- Shows the brand, bright as polished metal, at the centre of a server bezel's painted zinc front.
- Sits in a round recess 26.8 mm across at its floor and 1.8 deep. The floor is 1.7 thick. The recess has its full depth only below y = -3, and no wall above y = -0.9. From there up, the floor runs on as a free disc 23.8 mm across, in front of the open grille, where fingers reach in to pull the bezel.
- Datum: the recess's centre, y up. Two 2.4 mm holes pass through the floor at (±6.7, -6.6).
- Two notches in the disc's edge are centred at y = 3.8, 3.6 high, and run outward from 9.7 mm either side of centre, open at the rim.
- Free room: 4 mm behind the floor, 1 mm in front of the bezel's face.
- Must not turn, rattle or come off by hand, and must go on without loose fasteners.
- Dry indoor air; wiped now and then.
- 100,000 a year, in several brands.

A bright face at low cost points to moulded ABS with chrome plating. The plating covers a shaped rim that a printed label can't give.

The disc is 26.4 mm across, which leaves 0.2 mm a side at the recess's floor. It stands 0.7 proud, with a field sunk 0.3 inside the rim. That leaves 2.2 mm of plastic over the posts and lugs, to limit sink marks on the face.

Two 2.2 mm posts pass through the floor and are heat-staked to heads 4 mm across, wider than the holes. The posts are stopped off before plating, since chrome would hinder the staking. Two lugs of 1.6 by 3.2 mm fit the notches with 0.2 mm a side in height and back up the posts against turning.

The badge's upper edge stands 1.3 mm past the free disc, so a fingernail can pry there. A pull of 20 N at the top, levering about the lower edge, puts 20 × 26.4 / 6.6 = 80 N on the two posts. That is about 11 MPa in each, against some 40 MPa for ABS, which leaves a margin for staked heads weaker than the post.

The model, in FreeCAD:

```python
"""Badge."""

import math

import FreeCAD as App
import Part
from FreeCAD import Vector

WALL = 1.7
BADGE_D = 26.4
BADGE_T = 1.8
SEAT_Z, BADGE_PROUD = BADGE_T + WALL, 0.7  # how far it stands out of the front
POSTS, POST_D, STAKE_D, STAKE_H = [(-6.7, -6.6), (6.7, -6.6)], 2.2, 4, 1.2
LUG_X, LUG_Y, LUG_W, LUG_L = 10.7, 3.8, 1.6, 3.2
ROOT_R = 0.4
DRAFT = 1
SHUT = 3


def drafted_lug():
    """One lug, centred on the origin and standing on z = 0."""
    height = SEAT_Z + 0.7 - BADGE_T
    inset = height * math.tan(math.radians(DRAFT))
    x, y = LUG_W / 2, LUG_L / 2
    cx, cy = x - ROOT_R, y - ROOT_R

    # two drafted bars cross in the middle, a quarter cone fills each corner
    across = Part.Face(Part.makePolygon([
        Vector(-x, -cy, 0),
        Vector(x, -cy, 0),
        Vector(x - inset, -cy, height),
        Vector(-x + inset, -cy, height),
        Vector(-x, -cy, 0),
    ])).extrude(Vector(0, 2 * cy, 0))
    along = Part.Face(Part.makePolygon([
        Vector(-cx, -y, 0),
        Vector(-cx, y, 0),
        Vector(-cx, y - inset, height),
        Vector(-cx, -y + inset, height),
        Vector(-cx, -y, 0),
    ])).extrude(Vector(2 * cx, 0, 0))
    corners = []
    for px, py, angle in [(cx, cy, 0), (-cx, cy, 90), (-cx, -cy, 180), (cx, -cy, 270)]:
        corner = Part.makeCone(
            ROOT_R, ROOT_R - inset, height, Vector(0, 0, 0), Vector(0, 0, 1), 90
        )
        corner.Placement = App.Placement(
            Vector(px, py, 0), App.Rotation(Vector(0, 0, 1), angle)
        )
        corners.append(corner)
    return across.multiFuse([along] + corners).removeSplitter()


def badge_body():
    badge_h = BADGE_T + BADGE_PROUD
    badge = Part.makeCone(
        BADGE_D / 2 - badge_h * math.tan(math.radians(SHUT)),
        BADGE_D / 2,
        badge_h,
        Vector(0, 0, -BADGE_PROUD),
    )
    front_edges = [e for e in badge.Edges if e.BoundBox.ZMax < 0]
    badge = badge.makeFillet(0.6, front_edges)
    # sunk field inside the rim
    field_r = (BADGE_D - 4) / 2
    field = Part.makeCone(
        field_r,
        field_r - 0.3 * math.tan(math.radians(30)),
        0.3,
        Vector(0, 0, -BADGE_PROUD),
    )
    lug = drafted_lug()
    lugs = [lug.translated(Vector(x, LUG_Y, BADGE_T)) for x in (-LUG_X, LUG_X)]
    posts = [
        Part.makeCylinder(POST_D / 2, SEAT_Z - BADGE_T, Vector(x, y, BADGE_T))
        for x, y in POSTS
    ]
    return badge.cut(field).multiFuse(lugs + posts)


# heat-staked heads
heads = []
for x, y in POSTS:
    head = Part.makeCylinder(STAKE_D / 2, STAKE_H, Vector(x, y, SEAT_Z))
    top_edges = [e for e in head.Edges if e.BoundBox.ZMin > SEAT_Z + STAKE_H / 2]
    heads.append(head.makeFillet(0.9, top_edges))

result = badge_body().multiFuse(heads).removeSplitter()
Part.show(result)
```
